- Parts the vacuum channel of an aluminium suction bar into two separate zones. One per bar, two bars a machine: 24 a year.
- The channel is 36 mm wide and 36 mm high, between side walls 4 mm thick. The bar is 50 mm high and 2.6 m long, so its middle can't be reached from the ends.
- At the middle, a 40 mm round bore goes through the bar from top to bottom.
- It must seal against up to 60 kPa from either side, for good, and not move.
- Two foam sheets are stuck on the bar's underside afterwards and meet at its middle, so nothing may stand proud there.
- It is fitted by hand from below and must be held and turned while it goes in.

The bore is 4 mm wider than the channel, so a round plug cuts 2 mm into each side wall and closes the channel completely. A plain cylinder is all it takes, turned from 6061-T6 bar; it expands with the bar and bonds as the bar does.

The diameter is 39.8 mm. That leaves 0.1 mm all round for adhesive, which both seals and holds. The load is small: 60 kPa on 36 x 36 mm is 78 N, and the bore's walls carry it.

At 50 mm long it ends flush with the bar's top and underside, so the foam sticks flat. The upper edge, which enters first, has a 0.5 mm chamfer that keeps it from scraping the adhesive off.

An M6 thread, 12 mm deep, in the lower face takes a screwed-in handle. With it the fitter turns the plug to spread the adhesive.

CAD program (FreeCAD, mm):

```python
"""Bulkhead. A plug, glued flush into a cross bore that cuts into both walls of the chamber; its thread takes a handle."""

import FreeCAD as App
import Part
from FreeCAD import Vector

PITCH = {4: 0.7, 5: 0.8, 6: 1, 8: 1.25, 10: 1.5, 12: 1.75, 14: 2, 16: 2, 20: 2.5}
BAR_H = 50
BULKHEAD_D = 40
GLUE = 0.2
DOWN = Vector(0, 0, -1)


def drill(part, origin, z, d, depth):
    """Drills against z, the direction that the drilled face looks in."""
    return part.cut(Part.makeCylinder(d / 2, depth, origin, -z))


def tap_drill(m):
    return round(m - PITCH[m] + 0.01, 1)


def tap_blind(part, origin, z, m, depth):
    part = drill(part, origin, z, tap_drill(m), depth + 3 * PITCH[m])
    return drill(part, origin, z, m, depth)


def lead_in(part, d, zs, size):
    """Chamfers the round edges of diameter d at the heights zs."""
    edges = [e for e in part.Edges if isinstance(e.Curve, Part.Circle) and abs(2 * e.Curve.Radius - d) < 0.001 and any(abs(e.Curve.Center.z - z) < 0.001 for z in zs)]
    return part.makeChamfer(size, edges)


p = Part.makeCylinder((BULKHEAD_D - GLUE) / 2, BAR_H)
p = lead_in(p, BULKHEAD_D - GLUE, [BAR_H], 0.5)
p = tap_blind(p, Vector(0, 0, 0), DOWN, 6, 12)

result = p
Part.show(result)
```
